Right wing panel of a 6.5 kg twin-motor survey drone, 2,000 a year. Datum in mm: x aft from the nose, y from the centre line, z up from the belly.
- Section NACA 4412, leading edge at x 374, chord line at z 130. Half span at most 1,100; 0.28 m² per side, counted to the centre line.
- A root rib faces the joint at y 115 and wraps the wing to y 143, as far aft as x 629. It holds a 24 × 10 × 14 connector at x 437, z 139, and a lock stud with its nut at x 409, z 131.5; both reach into the panel.
- Tube sleeves: 14 diameter at x 468, z 138, out to y 760; 10 diameter at x 596, z 137.5, out to y 512.
- Motor cup, 45 diameter, x 332 to 382, axis at y 257, z 124. Behind it a 48 × 26 × 10 controller needs cooling air.
- Aileron from y 557 to 908, hinged at x 578 at y 575, 663, 802 and 890, with its 28.5 × 13 × 30 servo ahead of y 687.
- Lift at 4 g: 112 N. The sleeves take the bending.
- Sleeves, controller and servo must be fitted from below. Mass is critical.

With tubes carrying the bending, the panel only has to hold its shape and spread the lift, so moulded foam is enough. Panel and nacelle come out as one piece, which saves a joint at the motor.

Our foam weighs 150 g/l, and a solid panel would be about 6.1 litres, or 0.92 kg. So 15 cells are cored from below, leaving a 4 mm upper skin and 5 mm webs between neighbouring cells in a row, with at least 1° of draft. The spar grooves, controller bay, servo pocket and cable ways open downward too, so the same core forms them and what they hold drops in. Separate covers close the cells, the spar sleeve, the controller bay and the servo. None reaches the rear sleeve's groove: as drawn it stays open below, 10 mm wide and about 5 mm deep under the sleeve, from the rib to y 512, and must be taped over. The controller bay is about 56 mm high at the sides, where straight walls would grip the core, so all its walls lean by 1° and the bay widens downward. The front and outboard walls fit the nacelle cover at its top, z 100. This takes 0.8 mm off at each of them at the roof and leaves the controller ample room. The motor's bore runs on 1 mm, to x 383, to break through the leaning front wall. The inboard and rear walls have their full width at the roof instead, because leaning in from z 100 would leave a feather of foam along the spar cover's edge. Inboard, from x 382 to 420, this leaves a gap of about 1 mm beside the nacelle cover, which must be taped over.

The chord is 316 mm to y 185, then tapers to 253 mm at y 938, with a rounded tip at y 976. The trailing edge is 2.4 mm thick so that beads can fill it. The root is stepped down to let the rib lie flush. The motor's bore is drafted and formed by a slide. The four hinge holes, 3.2 mm wide and 21 mm deep, are drilled.

The part in CadQuery (millimetres):

```python
"""Wing right."""

import math
import cadquery as cq

WING_X, WING_Z, THICKNESS, CAMBER, TRAILING = 374, 130, 0.12, 0.04, 2.4
ROOT_CHORD, TIP_CHORD, TIP_RAKE, TIP_CORNER = 316, 253, 95, 22
JOINT_Y = 115
CUFF_Y = 143
TAPER_Y = 185
TIP_Y = 938
HALF_SPAN = 976
CUFF_X, CUFF_CORNER = 629, 5
NACELLE_Y, NACELLE_Z, MOUTH_X = 257, 124, 324
NACELLE = [(MOUTH_X, 27, 27, 28), (345, 32, 33, 38), (375, 35, 37, 44), (410, 35, 39, 45), (445, 31, 38, 39), (480, 23, 31, 25), (520, 10, 14, 5)]
NACELLE_LIP, NACELLE_BLEND = 3, 9
STRIP = [(-3, 1), (-2, -0.4), (2, -0.4), (3, 1)]  # section of the shallow band moulded into the upper skin over the rear sleeve
GLUE = 0.05
DRAFT = 0.6
FOAM_DRAFT = 1.5
RIB_WALL, RIB_WEB = 1.6, 2
SPAR = (468, 138)
SPAR_D = 12
SPAR_END = 760
REAR_SPAR = (596, 137.5)
REAR_D = 8
REAR_END = 512
SLEEVE_WALL = 1
PLUG_AT = (437, 139)
PLUG = (24, 10, 14)
STUD_AT = (409, 131.5)
COVER_Z = SPAR[1] - SPAR_D / 2 - SLEEVE_WALL
ESC_BAY = (382, 450)
ESC_HALF = 22
ESC_BAY_Z = (100, 145)
ESC_DRAFT = 1  # degrees, on the walls of the controller's bay
SPAR_COVER = [(386, CUFF_Y + 3), (586, CUFF_Y + 3), (586, 545), (556, 545), (556, 644), (489, 644), (489, 697), (556, 697), (556, 934), (386, 934), (386, 298),
              (ESC_BAY[1], 298), (ESC_BAY[1], NACELLE_Y - ESC_HALF), (420, NACELLE_Y - ESC_HALF), (420, 216), (386, 216)]
WING_CELLS = [((391, 420), (151, 211), 1), ((391, 456), (303, 929), 6), ((480, 581), (151, 216), 1), ((505, 581), (221, 298), 1), ((480, 581), (303, 540), 2), ((480, 551), (545, 639), 1), ((480, 551), (702, 929), 2),
              ((461, 475), (766, 929), 1)]
WING_SKIN, WING_WEB = 4, 5
LEAD_X, LEAD_Y, SERVO_PLUG = 456, 657, (26, 8, 3)
DIMPLES = [(493, NACELLE_Y, 12, 5), (584, 189, 5, 1), (580, 926, 4, 1)]  # x, y, diameter, depth
MOUNT_X = 332
MOUNT_D = 45
AILERON_X, AILERON_Y, AILERON_HORN_Y = 578, (557, 908), 687
AILERON_HINGES, OPEN_HINGES = (575, 663, 802, 890), (663, 802)
GAP = 0.7
HINGE, HINGE_HOLE = (20, 3.1), (21, 3.2)  # length and diameter of a barbed point hinge's leg, and of the hole that it is glued into
HORN_HEIGHT = 15
AILERON_SEAT = 11.6
SERVO_17 = (28.5, 13, 30)
SERVO_LUG = 5
ARM = 17
ARM_PLANE = 4
AILERON_SERVO = -10.5
SERVO_COVER = (46, 34, 1)
LINK = 70


def along(rows, x):
    """The row at x, on smooth curves through the given rows."""
    k = max([0, *(i for i in range(len(rows) - 1) if rows[i][0] <= x)])
    steps = [b[0] - a[0] for a, b in zip(rows, rows[1:])]
    rates = [[(v - u) / h for u, v in zip(a, b)] for a, b, h in zip(rows, rows[1:], steps)]
    slopes = [rates[0], *([(p * j + q * h) / (h + j) if p * q > 0 else 0 for p, q in zip(a, b)] for a, b, h, j in zip(rates, rates[1:], steps, steps[1:])), rates[-1]]
    t, h = (x - rows[k][0]) / steps[k], steps[k]
    return [(1 + 2 * t) * (1 - t) ** 2 * a + t * (1 - t) ** 2 * h * p + t * t * (3 - 2 * t) * b + t * t * (t - 1) * h * q
            for a, b, p, q in zip(rows[k], rows[k + 1], slopes[k], slopes[k + 1])]


def arch(x, y, z, half, rise, fullness=2):
    """Half of a superellipse across x, from side to side over its crown."""
    def point(turn):
        c, s = math.cos(turn), math.sin(turn)
        r = (abs(c) ** fullness + abs(s) ** fullness) ** (-1 / fullness)
        return cq.Vector(x, y + half * r * c, z + rise * r * s)
    way = cq.Vector(0, 0, rise * math.pi / 14)
    return cq.Edge.makeSpline([point(k * math.pi / 14) for k in range(15)], tangents=[way, way * -1], parameters=list(range(15)), scale=False)


def ordinate(turn, chord, thick, camber):
    """A point of a NACA four-digit section; turn runs from 1 (trailing edge, above) over 0 (nose) to -1."""
    s = turn * turn
    half = 5 * thick * (0.2969 * abs(turn) - 0.126 * s - 0.3516 * s ** 2 + 0.2843 * s ** 3 - 0.1036 * s ** 4) + min(TRAILING, thick / 2) / 2 * s
    mean = camber * (1 - ((s - 0.4) / (0.4 if s < 0.4 else 0.6)) ** 2)
    return cq.Vector(chord * s, mean + math.copysign(half, turn), 0)


def aerofoil(chord, thick, camber=0, end=1):
    """Points and outward normals round a section, as far aft as the share end of its chord."""
    turns = [math.sqrt(end) * k / 10 for k in range(10, -11, -1)]
    ways = [(ordinate(t + 0.001, chord, thick, camber) - ordinate(t - 0.001, chord, thick, camber)).normalized() for t in turns]
    return [(ordinate(t, chord, thick, camber), cq.Vector(-w.y, w.x, 0)) for t, w in zip(turns, ways)]


def ring(points):
    """A section's outline: one spline round the nose, and the blunt trailing edge."""
    points = [cq.Vector(*p) for p in points]
    return cq.Wire.assembleEdges([cq.Edge.makeSpline(points, parameters=list(range(len(points)))), cq.Edge.makeLine(points[-1], points[0])])


def chord_at(y):
    return ROOT_CHORD - (ROOT_CHORD - TIP_CHORD) * max(y - TAPER_Y, 0) / (TIP_Y - TAPER_Y)


def wing_skin(x, y, side):
    """The height of the wing's upper (1) or lower (-1) skin."""
    chord = chord_at(y)
    return WING_Z + ordinate(side * math.sqrt((x - WING_X) / chord), chord, THICKNESS * chord, CAMBER * chord).y


def wing_ring(y, inset=0, end_x=None):
    chord = chord_at(y)
    points = [p - n * inset for p, n in aerofoil(chord, THICKNESS * chord, CAMBER * chord, (end_x - WING_X) / chord if end_x else 1)]
    return ring([(WING_X + p.x, y, WING_Z + p.y) for p in points])


def rounding(count=7):
    """Steps round a tip: how far out."""
    turns = [math.radians(84) * k / (count - 1) for k in range(count)]
    return [(math.sin(t) / math.sin(turns[-1]), math.cos(t)) for t in turns]


def wing_panel():
    tip = []
    for out, full in rounding():
        nose, chord = WING_X + TIP_RAKE * (1 - full), TIP_CHORD - (TIP_RAKE + TIP_CORNER) * (1 - full) - 3 * out
        tip.append(ring([(nose + p.x, TIP_Y + (HALF_SPAN - TIP_Y) * out, WING_Z + p.y) for p, _ in aerofoil(chord, THICKNESS * TIP_CHORD * full, CAMBER * TIP_CHORD * full)]))
    return cq.Solid.makeLoft([wing_ring(y) for y in (JOINT_Y, TAPER_Y, TIP_Y)], True).fuse(cq.Solid.makeLoft(tip))


def nacelle():
    rings = []
    for k in range(12):
        x, half, above, below = along(NACELLE, MOUTH_X + (NACELLE[-1][0] - MOUTH_X) * k / 11)
        rings.append(cq.Wire.assembleEdges([arch(x, NACELLE_Y, NACELLE_Z, half, above), arch(x, NACELLE_Y, NACELLE_Z, half, -below)]))
    return cq.Workplane(obj=cq.Solid.makeLoft(rings)).faces("<X").edges().fillet(NACELLE_LIP).val()


def nacelle_flank(x, z):
    """The nacelle's half width at x and z."""
    _, half, above, below = along(NACELLE, x)
    return half * math.sqrt(1 - ((z - NACELLE_Z) / (above if z > NACELLE_Z else below)) ** 2)


def nacelle_blend(side):
    """The fillet between the wing and one flank of the nacelle, from under the leading edge to the nacelle's crest."""
    chord, sections, sunk = chord_at(NACELLE_Y + side * 32), [], 0.4
    for k in range(15):
        turn, size = -0.16 + 0.64 * k / 14, min(0.08 + 0.35 * k, 1, 0.08 + 0.2 * (14 - k))
        before, p, after = (ordinate(turn + step, chord, THICKNESS * chord, CAMBER * chord) for step in (-0.001, 0, 0.001))
        run = (after - before).normalized()
        skin, out, aside = cq.Vector(WING_X + p.x, NACELLE_Y, WING_Z + p.y), cq.Vector(-run.y, 0, run.x), cq.Vector(0, side, 0)
        top = skin + out * (size * min(NACELLE_BLEND, 0.55 * (NACELLE_Z + along(NACELLE, skin.x)[2] - skin.z)))
        corner, top = skin + aside * nacelle_flank(skin.x, skin.z), top + aside * nacelle_flank(top.x, top.z)
        foot, corner, top, buried = (at - (out + aside) * depth for at, depth in ((corner + aside * (NACELLE_BLEND * size + 1), sunk), (corner, sunk), (top, sunk), (corner, 4)))
        sections.append(cq.Wire.assembleEdges([cq.Edge.makeBezier([foot, corner, top]), cq.Edge.makeLine(top, buried), cq.Edge.makeLine(buried, foot)]))
    return cq.Solid.makeLoft(sections)


FAR = 1400


def slab(x=(-50, FAR), y=(-FAR, FAR), z=(-50, 450)):
    (x0, x1), (y0, y1), (z0, z1) = sorted(x), sorted(y), sorted(z)
    return cq.Solid.makeBox(x1 - x0, y1 - y0, z1 - z0, cq.Vector(x0, y0, z0))


def about(middle, size):
    return middle - size / 2, middle + size / 2


def upright(x, y, z, d, height):
    return cq.Solid.makeCylinder(d / 2, height, cq.Vector(x, y, z), cq.Vector(0, 0, 1))


def sideways(outline, y):
    """A side view, drawn from the first y to the second."""
    return cq.Workplane("XZ", origin=(0, y[0], 0)).polyline(outline).close().extrude(y[0] - y[1]).val()


def groove(at, y, d):
    """A round-topped groove for a tube, open to the underside."""
    (x, z), r = at, d / 2
    return (
        cq.Workplane("XZ", origin=(0, y[0], 0))
        .moveTo(x - r, 60)
        .lineTo(x - r, z)
        .threePointArc((x, z + r), (x + r, z))
        .lineTo(x + r, 60)
        .close()
        .extrude(y[0] - y[1])
        .val()
    )


def hinge_height(y):
    return wing_skin(AILERON_X, y, 1) - 2


def aileron_frame():
    """On the hinge line at the horn: x aft, y along the hinge, z away from the horn."""
    a, b = (cq.Vector(AILERON_X, y, hinge_height(y)) for y in AILERON_Y)
    origin = a + (b - a) * ((AILERON_HORN_Y - AILERON_Y[0]) / (AILERON_Y[1] - AILERON_Y[0]))
    return cq.Location(cq.Plane(origin, cq.Vector(1, 0, 0), cq.Vector(1, 0, 0).cross(b - a)))


class Linkage:
    """A servo, its arm, a pushrod and a horn, laid out in a control surface's frame."""

    def __init__(self, frame, case, shaft_z, horn_z):
        self.frame, self.case, self.shaft_z = frame, case, shaft_z
        arm_way = 1 if shaft_z < horn_z else -1
        tip_z = shaft_z + arm_way * ARM
        self.x = -math.sqrt(LINK ** 2 - (horn_z - tip_z) ** 2)
        self.cover = frame * cq.Location(cq.Vector(self.x + (case[0] - case[1]) / 2, -(ARM_PLANE + SERVO_COVER[1] / 2), shaft_z - case[1] / 2 - SERVO_COVER[2]))

    def pockets(self):
        """The servo's pocket, the arm's slot and the cover's recess, all open to the horn's side."""
        (length, width, height), top, out = self.case, self.shaft_z + self.case[1] / 2, -40
        x = (self.x - width / 2 - GLUE, self.x - width / 2 + length + GLUE)
        parts = [slab(x, (-ARM_PLANE + 0.5, -ARM_PLANE - height - GLUE), (out, top)),
                 slab((x[0] - SERVO_LUG - 1, x[1] + SERVO_LUG + 1), (-ARM_PLANE - 5, -ARM_PLANE - 9), (out, top)),
                 slab(about(self.x, 2 * ARM + 4), about(0, 2 * ARM_PLANE), (out, self.shaft_z + 5))]
        recess = slab(about(0, SERVO_COVER[0] + 0.4), about(0, SERVO_COVER[1] + 0.4), (out / 2, SERVO_COVER[2]))
        return [*(part.moved(self.frame) for part in parts), recess.moved(self.cover)]


AILERON_LINK = Linkage(aileron_frame(), SERVO_17, AILERON_SERVO, -AILERON_SEAT - HORN_HEIGHT)


def hinge_holes():
    """The holes for the fixed legs of the aileron's point hinges."""
    hole = cq.Solid.makeCylinder(HINGE_HOLE[1] / 2, HINGE_HOLE[0] + HINGE_HOLE[1], cq.Vector(-HINGE_HOLE[1], 0, 0), cq.Vector(1, 0, 0))
    return [hole.moved(aileron_frame() * cq.Location((0, y - AILERON_HORN_Y, 0), (0, 1, 0), 165)) for y in AILERON_HINGES]


def moving_room(y):
    """What a control surface and its gap take from the fixed surface."""
    return sideways([(-GAP - 6, 30), (-GAP, 0), (-GAP + 0.5, -30), (150, -30), (150, 30)], y)


def spar_cover_plan():
    return cq.Workplane("XY", origin=(0, 0, 60)).polyline(SPAR_COVER).close().extrude(COVER_Z - 60).val()


def esc_bay(top):
    """The controller's bay, widening downward. Its front and outboard walls fit the nacelle's cover at its top; the others have their full width at the roof, and so leave no feather of foam at the spar cover's edge."""
    slope = math.tan(math.radians(ESC_DRAFT))
    lean, spread = (top - ESC_BAY_Z[0]) * slope, (top - 60) * slope
    x0, x1 = ESC_BAY[0] + lean - spread, ESC_BAY[1] + spread
    y0, y1 = NACELLE_Y - ESC_HALF - spread, NACELLE_Y + ESC_HALF - lean + spread
    return cq.Workplane("XY", origin=((x0 + x1) / 2, (y0 + y1) / 2, 60)).rect(x1 - x0, y1 - y0).extrude(top - 60, taper=ESC_DRAFT).val()


def wing_body():
    return wing_panel().fuse(nacelle()).fuse(nacelle_blend(1), nacelle_blend(-1))


def aileron_span(gap=0):
    return AILERON_Y[0] - AILERON_HORN_Y - gap, AILERON_Y[1] - AILERON_HORN_Y + gap


def hinge_marks():
    """Over the two middle hinges the knuckle lies open, and a fine line marks its legs."""
    marks = []
    for y in OPEN_HINGES:
        floor = [(x, wing_skin(x, y, 1) - 0.4) for x in (AILERON_X - HINGE[0], AILERON_X, AILERON_X + HINGE[0])]
        marks += [sideways([*floor, *((x, z + 3) for x, z in (floor[-1], floor[0]))], about(y, 2)), upright(AILERON_X, y, hinge_height(y), 5, 6)]
    return marks


def wing_blank():
    """The right wing's outside, stepped down where the root rib covers it."""
    web = JOINT_Y + RIB_WEB
    cuff = cq.Workplane("XY", origin=(0, 0, 100)).box(CUFF_X + 0.2, CUFF_Y + 0.1, 80, centered=False).edges("|Z").fillet(CUFF_CORNER - 1)
    step = cq.Solid.makeLoft([wing_ring(y, RIB_WALL + extra, CUFF_X + 8) for y, extra in ((web, 0.3 + GLUE), (CUFF_Y + 1, GLUE))])
    blank = (
        cq.Workplane(obj=wing_body())
        .cut(cq.Workplane(obj=slab(y=(0, web))))
        .cut(cuff)
        .union(cq.Workplane(obj=step))
        .cut(cq.Workplane(obj=moving_room(aileron_span(1.2)).moved(aileron_frame())))
        .cut(cq.Workplane().newObject(hinge_marks()))
    )
    for x, y, d, depth in DIMPLES:
        blank = blank.cut(cq.Workplane(obj=upright(x, y, wing_skin(x, y, 1) - depth, d, 12)))
    strip = [[cq.Vector(REAR_SPAR[0] + u, y, wing_skin(REAR_SPAR[0] + u, y, 1) + v) for u, v in STRIP] for y in (TAPER_Y + 20, REAR_END)]
    return blank.cut(cq.Workplane(obj=cq.Solid.makeLoft([cq.Wire.makePolygon(points, close=True) for points in strip])))


def motor_bore():
    """The nacelle's mouth, and the drafted seat of the motor mount behind it, run on through the bay's leaning front wall."""
    slope, end = math.tan(math.radians(DRAFT)), ESC_BAY[0] + 1
    return cq.Solid.makeCone(MOUNT_D / 2 + GLUE + slope * (MOUNT_X - 280), MOUNT_D / 2 + GLUE - slope * (end - MOUNT_X), end - 280,
                             cq.Vector(280, NACELLE_Y, NACELLE_Z), cq.Vector(1, 0, 0))


def wing_cell(x, y, side):
    """A drafted pocket from the cover's joint face that leaves an even skin above (1) or below (-1)."""
    base, draft, ends = COVER_Z - side, math.tan(math.radians(FOAM_DRAFT)), []
    for at, inward in zip(y, (1, -1)):
        roof = [(u, wing_skin(u, at, side) - side * WING_SKIN) for u in (x[0] + 0.5 + (x[1] - x[0] - 1) * k / 4 for k in range(5))]
        points = [cq.Vector(u, at + inward * draft * abs(z - base), z) for u, z in (*roof, (x[1], base), (x[0], base))]
        walls = [cq.Edge.makeLine(a, b) for a, b in zip(points[4:], [*points[5:], points[0]])]
        ends.append(cq.Wire.assembleEdges([cq.Edge.makeSpline(points[:5]), *walls]))
    return cq.Solid.makeLoft(ends, True)


def wing_cells(side, rows=WING_CELLS):
    return [wing_cell(x, (first + k * pitch, first + (k + 1) * pitch - WING_WEB), side) for x, (first, last), count in rows for pitch in [(last - first + WING_WEB) / count] for k in range(count)]


def wing_pockets():
    """Spar grooves, bays and cable ways of the right wing, all open to its underside."""
    root, grow, bosses = (JOINT_Y, JOINT_Y + 13), 2 * SLEEVE_WALL + 2 * GLUE, 2 * SLEEVE_WALL + 2 * RIB_WALL + 0.8
    return [spar_cover_plan(), esc_bay(ESC_BAY_Z[1]), groove(SPAR, (JOINT_Y, SPAR_END + 0.5), SPAR_D + grow), groove(REAR_SPAR, (JOINT_Y, REAR_END + 0.5), REAR_D + grow),
            groove(SPAR, root, SPAR_D + bosses), groove(REAR_SPAR, root, REAR_D + bosses), groove(STUD_AT, (JOINT_Y, JOINT_Y + 12), 12),
            slab(about(PLUG_AT[0], PLUG[0] + 2 * RIB_WALL + 0.8), (JOINT_Y, JOINT_Y + PLUG[2] + 1), (60, PLUG_AT[1] + PLUG[1] / 2 + RIB_WALL + 0.4)),
            slab((PLUG_AT[0] - PLUG[0] / 2, ESC_BAY[1]), (JOINT_Y, NACELLE_Y - ESC_HALF + 1), (60, PLUG_AT[1] + PLUG[1] / 2)),
            slab((ESC_BAY[1] - 1, LEAD_X + 2), (CUFF_Y + 2, LEAD_Y + 3), (COVER_Z - 1, COVER_Z + 6)),
            slab((ESC_BAY[1], AILERON_X + AILERON_LINK.x + 12), about(LEAD_Y, SERVO_PLUG[1] + 1), (60, SPAR[1] + 11)), *AILERON_LINK.pockets(), *wing_cells(1)]


def make_wing_right():
    return wing_blank().cut(cq.Workplane().newObject([*wing_pockets(), motor_bore(), *hinge_holes()]))


result = make_wing_right()
```
